On a drain camera trolley, this piece carries the rod reel's fixed axle in front of the mast, a 42 × 1.5 tube of stainless steel 304 whose centre line lies 35 mm behind the axle's and square to it; a second tube slides inside the mast, so nothing may reach in. The mast's front wall has a 4.1 mm hole for a 4 × 8 mm dowel, 18 mm below the axle. The axle's 16.97 mm journal has a 26 mm shoulder that bears 20 mm to the reel's side of the mast's middle plane, and an M16 nut on the other side, while 34 mm below the axle a 13.4 mm brake plunger with a 13 mm spring must slide toward the reel's rear face, 23 mm from that plane, and be set from behind by an M6 knob. The full reel weighs 5.4 kg, centred 87 mm from the plane, bumps on stairs triple that to 160 N, and 400 are needed a year in wet, dirty use.

The piece joins a stainless mast outdoors, so it is stainless 304 and welded on. It is milled from a block; at 400 a year a casting would still need its bores machined.

The block is 40 mm wide and 62 high. Its back is coped to the mast's 42 mm round and wraps it about 17 mm to each side. The reel's moment is 160 N × 87 mm = 13.9 N m, which two 62 mm seams, 34 mm apart, take as about 410 N each.

The 17 mm axle bore leaves 5.5 mm of metal before the mast. The brake's bore, 13.5 mm and 30 deep, is open toward the reel and ends in 10 mm of M6 thread for the knob. Both bores are cut in one set-up, so the brake moves parallel to the axle. A blind 4 mm hole in the cope takes a dowel that places the boss on the mast for welding. The front corners are rounded to 6 mm.

The model, in CadQuery:

```python
"""Reel boss; x runs back to the mast, y up and z toward the reel, from the axle's centre line in the mast's middle plane."""

import cadquery as cq

TUBE_D, TUBE_WALL = 42, 1.5
REEL_Y = -35
BOSS_W, BOSS_HALF, BOSS_TOP, BOSS_BOTTOM, BOSS_BORE, BOSS_COPE = 40, -REEL_Y - TUBE_D / 2, 16, -46, 17, 9  # it is coped to the mast this deep
BOSS_ROUND = 6
WELD_PIN, BOSS_PIN_Y = (4, 8), -18  # a dowel in the mast's wall places the boss for welding
WELD_PIN_SEAT = WELD_PIN[1] - TUBE_WALL + 0.6
BRAKE_R = 34
BRAKE_BORE = 13.5
BRAKE_FLOOR = -10
BRAKE_THREAD = 6

# cope for the mast
cope = cq.Workplane("XZ", origin=(-REEL_Y, 0, 0)).circle(TUBE_D / 2).extrude(2 * BOSS_W, both=True)

pin_hole = (
    cq.Workplane("YZ", origin=(BOSS_HALF - WELD_PIN_SEAT, BOSS_PIN_Y, 0))
    .circle(WELD_PIN[0] / 2)
    .extrude(WELD_PIN_SEAT + 1)
)

boss = (
    cq.Workplane("XY", origin=(-BOSS_HALF, BOSS_BOTTOM, 0))
    .box(2 * BOSS_HALF + BOSS_COPE, BOSS_TOP - BOSS_BOTTOM, BOSS_W, centered=(False, False, True))
    .edges("|Z and <X")
    .fillet(BOSS_ROUND)
    .cut(cope)
    .cut(pin_hole)
    .copyWorkplane(cq.Workplane("XY", origin=(0, 0, BOSS_W / 2)))
    .pushPoints([(0, 0)])
    .hole(BOSS_BORE)
    .pushPoints([(0, -BRAKE_R)])
    .cboreHole(BRAKE_THREAD, BRAKE_BORE, BOSS_W / 2 - BRAKE_FLOOR)
)

result = boss
```
